Please draw the upper half of a cable clamp. The lower half is a metal cradle on a connector's shell. It has a Ø10.4 bore and an outside of Ø18.6, and its flat top lies 0.7 mm below the cable's axis.

With x from the connector's mating face, the shell's Ø15 tail ends at x = 45.2 and the cradle at 51.4. Two M2×10 pan-head screws, heads 4 mm across, go down into the cradle at x = 48.6, 7.1 mm either side of the axis.

Between the halves lies a rubber boot, Ø10.4 with a 1.65 mm wall, and in it a cable of 5 to 7 mm. The cradle's ribs, 4.15 mm below the axis at x = 47.3 and 49.9, press from the other side. The cable must hold against 50 N. With the saddle lifted by 3.8 mm, a 7 mm cable must still pass. Total width may be 21 mm. We need 500,000 a year.

What decides this part is how far it reaches in. Two ribs, each opposite one of the cradle's, come down to 2.4 mm above the axis. Shut, the halves leave 4.15 + 2.4 - 3.3 = 3.25 mm inside the boot, so a 5 mm cable is squeezed. Lifted by 3.8 mm, they leave 7.05 mm.

The saddle is a zinc die casting, nickel plated, parted at its flat underside. The arch, ribs and screw holes all draw along the screws' direction, so no slide is needed.

Outside, it repeats the cradle's ring and flares from the shell's tail to a rounded crest. Its ears are 4.3 mm high and make it 18.8 mm wide. They meet the cradle and limit the squeeze.

The holes are cored at 2.4 mm and widen slightly upward for draft. A scallop over each gives the 4 mm screw head a flat seat, with 0.4 mm to spare beside the arch.

CAD program (OpenSCAD, mm):

```openscad
// Saddle. Its underside is z = 0.

$fn = 96;
eps = 0.01;

PLAY = 0.1;
DRAFT = 0.7;
CLEAR_D = 2.4;
SHELL_END = 45.2;
TAIL_R = 7.5;
NECK_R = 5.2;
RING_R = 9.3;
RING_CREST = 48.4;
RING_END = 51.4;
RING_LEAN = 0.3;
RING_EDGE = 1.6;
CLAMP_X = 48.6;
CLAMP_Y = 7.1;
CLAMP_Z = -0.7;
CLAMP_SCREWS = [[CLAMP_X, -CLAMP_Y], [CLAMP_X, CLAMP_Y]];
EAR_W = 5.6;
EAR_R = 2.2;
EAR_H = 4.3;
SCALLOP_Y = 4.7;
SCALLOP_R = 3.4;
SCALLOP_DRAFT = 3;
GRIP_W = 1.2;
GRIP_PITCH = 2.6;
SADDLE_GRIP_Z = 2.4;  // the saddle's ribs reach further in than the cradle's, which a cable must pass
CABLE_R = 3.55;

// The section of cradle and saddle: a cone that flares from the shell's tail to a round crest.
// Radius runs along x, the ring's axis along y.
module ring_section(start) {
    flare = atan2(RING_R - TAIL_R, RING_CREST - start);
    lean = atan2(RING_LEAN, RING_R - CABLE_R);
    hull() {
        polygon([
            [CABLE_R, start],
            [TAIL_R, start],
            [CABLE_R, RING_END]
        ]);
        for (y = [
            RING_CREST + RING_EDGE * tan(flare / 2),
            RING_END - RING_LEAN - RING_EDGE * tan((90 - lean) / 2)
        ])
            translate([RING_R - RING_EDGE, y]) circle(r = RING_EDGE);
    }
}

// The bore of cradle and saddle; two ribs, flatter than the arch, come down to the crest.
module clamp_bore(crest) {
    radius = (pow(NECK_R, 2) + pow(crest, 2)) / (2 * crest);
    rib_y = radius + NECK_R / 2;
    difference() {
        translate([SHELL_END, 0, 0])
            rotate([90, 0, 90])
                cylinder(r = NECK_R, h = RING_R);
        translate([CLAMP_X, 0, crest - radius])
            rotate([90, 0, 90])
                rotate_extrude()
                    for (y = [-GRIP_PITCH / 2, GRIP_PITCH / 2])
                        hull()
                            for (side = [-1, 1])
                                translate([rib_y + side * (NECK_R - GRIP_W) / 2, y])
                                    circle(d = GRIP_W);
    }
}

module ears() {
    translate([CLAMP_X, 0, 0])
        hull()
            for (x = [-1, 1], y = [-1, 1])
                translate([x * (EAR_W / 2 - EAR_R), y * (RING_R + PLAY - EAR_R), 0])
                    cylinder(r1 = EAR_R, r2 = EAR_R - EAR_H * tan(2 * DRAFT), h = EAR_H);
}

module saddle() {
    difference() {
        union() {
            rotate([90, 0, 90])
                rotate_extrude(angle = 180)
                    ring_section(SHELL_END + PLAY);
            ears();
        }

        clamp_bore(SADDLE_GRIP_Z - CLAMP_Z);

        // scallops for the screw heads
        for (side = [-1, 1])
            translate([CLAMP_X, side * (SCALLOP_Y + SCALLOP_R), EAR_H])
                cylinder(r1 = SCALLOP_R, r2 = SCALLOP_R + RING_R * tan(SCALLOP_DRAFT), h = RING_R);

        for (p = CLAMP_SCREWS)
            translate([p[0], p[1], -eps])
                cylinder(r1 = CLEAR_D / 2, r2 = CLEAR_D / 2 + PLAY, h = EAR_H + 2 * eps);
    }
}

saddle();
```
